Each pole of a contactor closes when a loose crosspiece lands on two fixed contacts. Sizes are from the crosspiece's centre.

- Contact points: 9 mm above and below. A silver-nickel pad, 3.2 mm square, is welded on at each.
- Current: 9 A continuous, 90 A for an instant at closing.
- Plastic carrier: a bar 10 mm high with an upright window through it, 4.2 mm wide. One stretch, 1 mm long in the direction of travel, widens to 5.2 mm for entry. The crosspiece must slide 1 mm in the narrow part, tilt a little, and not slip out up or down.
- Spring: bears on the middle of the back with up to 2.3 N. Its bore is at least 2.7 mm, and it must stay centred.
- Chamber: 11.7 mm to each end wall.
- Surroundings: arcs, 55 °C cabinet air.
- Four in every contactor, so 4,000,000 a year.

For 9 A over so short a path, brass is enough. The waist is 4 x 0.8 mm and carries 9 / 3.2 = 2.8 A/mm². The 18 mm between pads has about 0.35 milliohm and loses 81 x 0.00035 = 0.03 W, so copper would gain little.

The piece is stamped flat, 22 mm long, which leaves 0.7 mm to each end wall. Its heads are 5 mm wide, to carry the 3.2 mm pads and still pass the 5.2 mm entry. In the narrow part of the window only the waist fits. The shoulders stand 10.2 mm apart, astride the 10 mm bar, and stop the piece from slipping out lengthwise.

A peg of 2.4 mm, half-sheared 0.4 mm out of the strip, centres the spring without another part.

The spring bends the piece with 1.15 N x 9 mm = 10.4 N mm. Even if only the 1.6 mm of width beside the peg counts, that is 10.4 / 0.171 = 61 MPa, which is low for brass strip.

The model, in build123d:

```python
"""Bridge: the crosspiece, drawn lying flat. y is upright in the contactor; z runs from the middle of the pads' face toward the spring."""

from build123d import *

PLAY = 0.2
BRIDGE_L = 22
BRIDGE_W = 5
WAIST = 4
BRIDGE_T = 0.8
PEG_D = 2.4
PEG_H = 0.4
BAR_Z = 5


def profile(*corners):
    """A face through corners (u, v), rounded where one is given as (u, v, radius)."""
    with BuildSketch() as outline:
        Polygon(*[c[:2] for c in corners], align=None)
        for u, v, radius in (c for c in corners if len(c) == 3):
            fillet(outline.vertices().sort_by_distance((u, v, 0))[0], radius)
    return outline.sketch


def bridge_outline():
    """Two heads and a waist; the shoulders straddle the carrier."""
    shoulder = BAR_Z + PLAY / 2
    quarter = [(WAIST / 2, shoulder), (BRIDGE_W / 2, shoulder), (BRIDGE_W / 2, BRIDGE_L / 2, 1.5)]
    half = quarter + [(-u, *rest) for u, *rest in reversed(quarter)]
    return half + [(-u, -v, *radius) for u, v, *radius in half]


with BuildPart() as bridge:
    extrude(profile(*bridge_outline()), BRIDGE_T)
    # A half-sheared peg stands in the spring
    with Locations((0, 0, BRIDGE_T + PEG_H / 2)):
        Cylinder(PEG_D / 2, PEG_H)
    Cylinder(PEG_D / 2, 2 * PEG_H, mode=Mode.SUBTRACT)

result = bridge.part
```
